- Three of these stand between the magnet body and the fixed plate of a small holding brake, and set its air gap.
- Between those two faces lie an armature of 4.8 mm and a lined disc of 5 mm; the gap must be 0.15 mm, within 0.05 for the whole stack.
- An M4 screw passes through each and clamps it.
- Spacers stand at radius 35 from the shaft's axis; the disc turns beside them and is 62 mm across.
- The armature slides along them by the gap, and hands them half of the brake's 13.4 N m. Its holes will be reamed 0.1 mm over the spacer.
- 30,000 a year.

Length is the whole point: 4.8 + 5 + 0.15 = 9.95 mm. The armature and the disc use up part of the tolerance too, so the spacer is faced to length on the lathe. A length of cut tube couldn't be trusted with that. Free-cutting steel bar suits short turned pieces in this number.

The diameter is 7 mm. The disc's edge runs at radius 31, which leaves 4 mm to the spacer's centre, so 7 mm clears the disc by 0.5. A 4.2 mm bore passes the screw closely and leaves a 1.4 mm wall to take the clamping.

As guides they are lightly loaded. The armature's 6.7 N m is 64 N on each, about 2 MPa over its 4.8 mm of thickness. The outer edges have 0.3 mm chamfers, so the armature slips on without catching and no burr at the rim holds the end faces apart. The bore's edges have 0.2 mm chamfers, because a burr of 0.05 mm there would stand on the magnet body round the M4 thread and use up the gap's whole tolerance. That leaves a flat 0.9 mm wide on each end.

The model, in CadQuery:

```python
"""Brake spacer."""

import cadquery as cq

FLOOR_Z = 177
BRAKE_L = 28.5
BRAKE_GAP = 0.15  # within 0.05: the spacers are turned to length, the armature ground, and the disc finished after it is lined
ARMATURE_T = 4.8
DISC_T = 5
SPACER_D = 7
SPACER_BORE = 4.2
BRAKE_Z = FLOOR_Z - BRAKE_L
ARMATURE_Z = BRAKE_Z - BRAKE_GAP - ARMATURE_T
DISC_Z = ARMATURE_Z - DISC_T
SPACER_L = BRAKE_Z - DISC_Z


def make_ring(bore, d, length):
    return cq.Workplane("XY").circle(d / 2).circle(bore / 2).extrude(length)


SPACER_EDGE = 0.3
SPACER_BORE_EDGE = 0.2  # keeps burrs off the magnet body's face round the thread

spacer = (
    make_ring(SPACER_BORE, SPACER_D, SPACER_L)
    .edges("%CIRCLE").edges(cq.selectors.RadiusNthSelector(-1)).chamfer(SPACER_EDGE)
    .edges("%CIRCLE").edges(cq.selectors.RadiusNthSelector(0)).chamfer(SPACER_BORE_EDGE)
)

result = spacer
```
